- Keeps spray out of the seam between the two metal halves of a drone's motor pod.
- Both rims are round, 71 mm across, with walls 2.2 mm thick. They stand 1.0 mm apart when screwed up.
- From the pod's centre, an arm tube 30 mm across enters along −x, in the plane of the seam.
- Metal stops, 6 mm across, meet through the seam at x = 20, y = ±23; a screw passes through each. They stand on posts 6.5 mm across.
- At +x the lower rim has a window 24 mm wide, filled by a block that ends level with the rim.
- The screws must still draw the stops together, metal on metal.
- The pod drains below, so splashes and mist count, not immersion.
- 18,000 a year.

Since the stops must meet, the seal has to be very soft. Closed-cell foam, 1.5 mm thick and squeezed to 1.0, closes the gap by a third and hardly loads the screws. A flat shape of this kind is cut on a steel-rule die.

The ring is 3.9 mm wide, more than the 2.2 mm rim. It can therefore sit a little off centre and still seal, and at the window it lies on the block. Its outside lies 0.1 mm within the rim, so that no foam shows.

Two eyes, 1.8 mm wide, surround the stops and merge with the ring. They locate the gasket while its glue takes hold. Outside each stop, 1.9 mm of foam still lies on the rim and shuts the seam. The eyes don't seal the screws: the posts leave a land of under 0.3 mm round each stop, and the rest of the eye hangs free. What little creeps in past a screw's head drains from the pod. A gap 30.2 mm wide leaves way for the tube.

The part in OpenSCAD (millimetres):

```openscad
// Pod gasket. It keeps spray out of the seam; the rims squeeze it by a third, until the stops meet. The motor's controller, inside the pod, is potted, and the pod drained.

$fn = 192;

GASKET_T = 1.5;
GASKET_W = 4;
TUBE_PLAY = 0.2;
OUTER_D = 30;
POD_D = 71;
CASE_SCREWS = [[20, -23], [20, 23]];
CASE_STOP_D = 6;

module ring() {
    difference() {
        circle(r = POD_D / 2 - 0.1);
        circle(r = POD_D / 2 - GASKET_W);
    }
}

module gasket() {
    linear_extrude(height = GASKET_T)
        difference() {
            union() {
                ring();
                for (p = CASE_SCREWS)
                    translate(p) circle(r = CASE_STOP_D / 2 + 1.8);
            }
            for (p = CASE_SCREWS)
                translate(p) circle(d = CASE_STOP_D);
            translate([-POD_D, -(OUTER_D + TUBE_PLAY) / 2])
                square([POD_D, OUTER_D + TUBE_PLAY]);
        }
}

gasket();
```
